The belt of a small tracked vehicle is tightened by a screw that draws the front wheel's axle up inside a hollow post. The post's open top needs a cover that carries this screw.

- Post: 25 × 50 mm outside, with 2 mm walls and a square-cut top.
- Tightening screw: M8, on the post's axis, turned from above. Its head is 13 mm across and pulls down with up to 440 N.
- A guide block hangs inside the post from this cover. It has two M4 threads, 9 mm deep, 11 mm either side of the axis along the post's long side.
- Sand falls on it. Nothing may stand out past the post's sides.
- Two a year.

The screw's pull has to reach the post's walls, which are 21 mm apart inside the short way. A flat plate that rests on the whole rim does this and keeps sand out of the post.

It is 5 mm thick. Even if only the middle 25 mm of its length works, less the 9 mm screw hole and the 7.5 mm that the two M4 holes take from it, 8.5 × 5² / 6 = 35.4 mm³ resists 440 × 21 / 4 = 2,310 N·mm. That is 65 MPa, well within 6061-T6. With M4 × 12 screws, 5 mm also leaves 7 mm of thread in the guide block.

The outline matches the post at 25 × 50 mm, with 1 mm corners. All three holes go straight through at clearance size, so the laser cuts the piece complete and only deburring is left.

CAD program (build123d, mm):

```python
"""Post cap."""

from functools import cache
from build123d import *

LEFT, RIGHT = -1, 1
SIDES = (LEFT, RIGHT)
CLEAR = {2: 2.4, 3: 3.4, 4: 4.5, 5: 5.5, 6: 6.6, 8: 9.0}  # ISO 273 medium
CAP_BOLT = 11
TUBE_W = 25
TUBE_H = 50
PLATE_T = 5
CAP_HOLES = [(0, way * CAP_BOLT) for way in SIDES]


@cache
def make_post_cap():
    with BuildPart() as piece:
        with BuildSketch():
            RectangleRounded(TUBE_W, TUBE_H, 1)
            Circle(CLEAR[8] / 2, mode=Mode.SUBTRACT)
            with Locations(*CAP_HOLES):
                Circle(CLEAR[4] / 2, mode=Mode.SUBTRACT)
        extrude(amount=PLATE_T)
    return piece.part


result = make_post_cap()
```
